- Outer leaf of a top-row door on a parcel cabinet; opens 100°.
- Datum: the hinge axis at the door's mid-height. The cabinet's outer face lies 7 in front of it.
- Hinge: a 4 mm rod through two flanged nylon bushes, 5.5 outside, flanges 9 across and 0.75 thick.
- Shelves above and below are 188.5 apart; the door needs 1.5 of end float.
- Neighbours: a fixed panel edge 9 beyond the axis, and the next door's edge 266 away on the other side. Gaps should be an even 2.
- A steel back plate with the latch's striker and the door stay, 265 x 179.5 x 1, is centred 128.5 from the axis, its rear face 5 behind it. Screw holes: 21 and 236 from the axis at ±74.75 high, and 236 at -40, 0 and 40.
- Somebody leaning on the open door puts up to 150 N on each bush.
- 1,000 a year.

The steel plate carries striker and stay, so this leaf is a shallow ABS tray that gives the door its face and its hinge. It is 271 x 185.5 x 12 with 2.5 mm walls. The height is the 188.5 less two flanges and the float.

The hinge edge is rounded at 7 mm about the axis. As the door swings, its gap to the fixed panel therefore stays at 2 up to 90°, and no corner sweeps into it. Over the last 10° the door's face leans toward the panel's outer edge, and the gap shrinks to 9 cos 10° - 7 sin 10° - 7 = 0.65. That still clears, but they would touch just past 104°, so the stay has to stop the door before that.

The upper corner on that side is square like the other three, for the sake of the upper bush's seat: rounded to 12, the wall would drop 1.1 at the axis and 4.7 at the flange's far edge, and the flange would have no flat to sit on.

Seven bosses meet the plate's holes. The plate sits inside the tray's rim, flush with the back.

Each bush bears on one wall: 150 / (5.5 x 2.5) = 11 MPa, well under what ABS stands. Their holes run across the mould's opening direction, so they are drilled afterwards in a jig, which saves slides. Walls have 0.6° of draft, and the gate is hidden behind the free edge.

The part in build123d (millimetres):

```python
"""Upper rear door. The origin is the middle of its back; +y is up, and the hinge axis runs along y at x = 128.5, z = 5."""

import math
from build123d import *

DRAFT = 1
OPENING_Y = 274
DOOR_GAP = 2
LEVELS = [497, 743, 948, 1138]  # the middle of each shelf, and of the gap between two doors
DOOR_DEPTH, DOOR_WALL = 12, 2.5
HINGE_Y = 265
DOOR_BUSH_D, DOOR_BUSH_FLANGE, DOOR_FLOAT = 5.5, 0.75, 1.5  # a door rests on its lower bush, with its end float above it
SHEET, THIN = 1.5, 1
STRIKER_RISE = 20


def four(x, y):
    return [(-x, -y), (x, -y), (-x, y), (x, y)]


def rods(plane, points, d, length, taper=0):
    """Bosses or holes that stand on a plane."""
    return [Solid.make_cone(d / 2, d / 2 - length * math.tan(math.radians(taper)), length, at) if taper else Solid.make_cylinder(d / 2, length, at)
            for at in (Plane(plane.from_local_coords((*p, 0)), z_dir=plane.z_dir) for p in points)]


DOOR_W = OPENING_Y - DOOR_GAP - DOOR_GAP / 2
DOOR_PIVOT = HINGE_Y - DOOR_GAP / 2 - DOOR_W / 2  # from the door's middle
LINER_Z = THIN


def door_height(row):
    return LEVELS[row + 1] - LEVELS[row] - SHEET - 2 * DOOR_BUSH_FLANGE - DOOR_FLOAT


def door_screws(row):
    """Four in the corners, and three along the free edge, so that one lies on each side of the striker."""
    x = DOOR_W / 2 - 28
    return four(x, door_height(row) / 2 - 18) + [(-x, 2 * k * STRIKER_RISE) for k in (-1, 0, 1)]


def door_body(row, wall=0.0):
    """A door lying on its back, hinge edge toward +x; its corners there are square, so that both bushes' flanges sit flat. With wall, the room inside."""
    with BuildPart() as part:
        with BuildSketch(Plane.XY.offset(-wall)):
            Rectangle(DOOR_W - 2 * wall, door_height(row) - 2 * wall)
        extrude(amount=DOOR_DEPTH, taper=0.6)
        if not wall:
            chamfer(part.faces().sort_by(Axis.Z)[-1].edges(), 0.8)
        with BuildSketch(Plane.XZ):  # the hinge edge is rounded about the pivot
            with Locations((DOOR_PIVOT, DOOR_DEPTH - 7)):
                Rectangle(10, 10, align=Align.MIN)
                Circle(7 - wall, mode=Mode.SUBTRACT)
        extrude(amount=door_height(row), both=True, mode=Mode.SUBTRACT)
    return part.part


drilled = True
row = 2
drilled = drilled

with BuildPart() as part:
    add(door_body(row))
    add(door_body(row, DOOR_WALL), mode=Mode.SUBTRACT)
    reach = DOOR_DEPTH - DOOR_WALL - LINER_Z
    add(rods(Plane.XY.offset(LINER_Z), door_screws(row), 5.8, reach, -DRAFT))
    add(rods(Plane.XY.offset(LINER_Z), door_screws(row), 2.3, reach + 0.6), mode=Mode.SUBTRACT)
    if drilled:
        add(rods(Plane.XZ.offset(-door_height(row)), [(DOOR_PIVOT, DOOR_DEPTH - 7)], DOOR_BUSH_D, 2 * door_height(row)), mode=Mode.SUBTRACT)

result = part.part
```
